This ram carries one wheel set of a heavy transporter: 510 kN downward, with a traction of 41 kN, 81 at peak, acting at the floor 250 mm below its cross pin. From the pin's axis at mid stroke, the cylinder's 180 mm bore has end stops at 315 and 590 mm, the 160 mm rod guides lie between 235 and 305, and a fixed 10 mm sensor rod reaches down to 400; the stroke is 60 mm either way, and a ring magnet of 33 mm must ride on the ram. The 90 mm pin must be locked from below and turns in an axle whose bush flanges stand 112 mm apart and whose 138 mm bosses stand 122 apart, with a floor 95 mm below the pin; 24 rams are needed a year.

Bending decides the rod. At full extension the lower guide is 557 mm above the floor, so 41 kN gives 22.8 kN m. On a solid 160 mm rod that is 57 MPa, plus 25 from the weight. At peak traction the total is about 137 MPa. I turn it in one piece from heat-treated 42CrMo4, then grind and hard chrome it.

The piston is 155 mm long, which leaves 60 mm to each stop. It has two grooves for guide bands and one for the seal, so its steel, at 179.4 mm, stays off the bore.

The foot is milled to 110 mm across flats and fits between the bush flanges with 1 mm a side. The flats run to 80 mm above the pin, past the bosses' radius of 69. The foot ends 80 mm below the pin, and a 16 mm hole there takes the set screw.

The sensor bore is 200 mm deep. With the ram fully in, 10 mm remain below the sensor's tip.

The part in build123d (millimetres):

```python
"""Ram at mid stroke, foot down: z = 0 is the floor, and the pin's axis lies at z = 250."""

from build123d import *

WHEEL_D = 500
AXLE_Z = WHEEL_D / 2
PIN_D = 90
RUNNING_PLAY = 0.08
STROKE = 120
BORE = 180
ROD_D = 160
BARREL_Z = 495
BARREL_TOP = 910
GLAND_HEAD_T = 40
GLAND_L = 110
HEAD_T = 15
CAP_L = 85
GLAND_Z, CAP_TOP = BARREL_Z - GLAND_HEAD_T, BARREL_TOP + HEAD_T
RAM_Z, FLATS, FLAT_TOP, PISTON_D = 170, 110, 330, 179.4
PISTON_Z, PISTON_TOP = GLAND_Z + GLAND_L + STROKE / 2, CAP_TOP - CAP_L - STROKE / 2
BAND_Z = (655, 715)
BAND_W = 25
BAND_T = 2.5
BAND_ROOT = BORE - 2 * BAND_T
SEAL_Z, SEAL_W, SEAL_ROOT = 755, 12, 165
SENSOR_HOLE = 18
SENSOR_HOLE_L = 200
MAGNET_D = 33
MAGNET_L = 14
ORIGIN = [(0, 0)]


def boss(d, z0, z1, at=ORIGIN, plane=Plane.XY, mode=Mode.ADD):
    """Cylinders from z0 to z1 above a plane."""
    with Locations(*[plane * Pos(x, y, (z0 + z1) / 2) for x, y in at]):
        Cylinder(d / 2, abs(z1 - z0), mode=mode)


def bore(d, z0, z1, at=ORIGIN, plane=Plane.XY):
    boss(d, z0, z1, at, plane, Mode.SUBTRACT)


def block(length, width, z0, z1, at=ORIGIN, mode=Mode.ADD):
    with Locations(*[(x, y, (z0 + z1) / 2) for x, y in at]):
        Box(length, width, abs(z1 - z0), mode=mode)


def profile(points):
    """The half section of a round piece, from (diameter, z)."""
    with BuildSketch(Plane.XZ) as sketch:
        Polygon(*[(d / 2, z) for d, z in points], align=None)
    return sketch.sketch


def groove(root, top, z, width):
    revolve(profile([(root, z), (top, z), (top, z + width), (root, z + width)]), Axis.Z, mode=Mode.SUBTRACT)


ROD_SIZE, ROD_RELIEF_D, ROD_RELIEF_W = ROD_D - RUNNING_PLAY, ROD_D - 1, 4
RAM_PROFILE = [(ROD_SIZE - 6, RAM_Z), (ROD_SIZE, RAM_Z + 6), (ROD_SIZE, PISTON_Z), (PISTON_D, PISTON_Z), (PISTON_D, PISTON_TOP - 4), (PISTON_D - 3, PISTON_TOP)]

with BuildPart() as part:
    revolve(profile([(0, RAM_Z), *RAM_PROFILE, (0, PISTON_TOP)]), Axis.Z)
    for z in BAND_Z:
        groove(BAND_ROOT, BORE, z, BAND_W)
    groove(SEAL_ROOT, BORE, SEAL_Z, SEAL_W)
    groove(ROD_RELIEF_D, ROD_D, PISTON_Z - ROD_RELIEF_W, ROD_RELIEF_W)
    bore(SENSOR_HOLE, PISTON_TOP - SENSOR_HOLE_L, PISTON_TOP)
    bore(MAGNET_D, PISTON_TOP - MAGNET_L, PISTON_TOP)
    block(ROD_D, ROD_D, RAM_Z, FLAT_TOP, [(0, side * (FLATS + ROD_D) / 2) for side in (-1, 1)], Mode.SUBTRACT)
    bore(PIN_D, -FLATS, FLATS, [(0, AXLE_Z)], Plane.XZ)
    bore(16, RAM_Z, AXLE_Z)  # for the pin's set screw

result = part.part
```
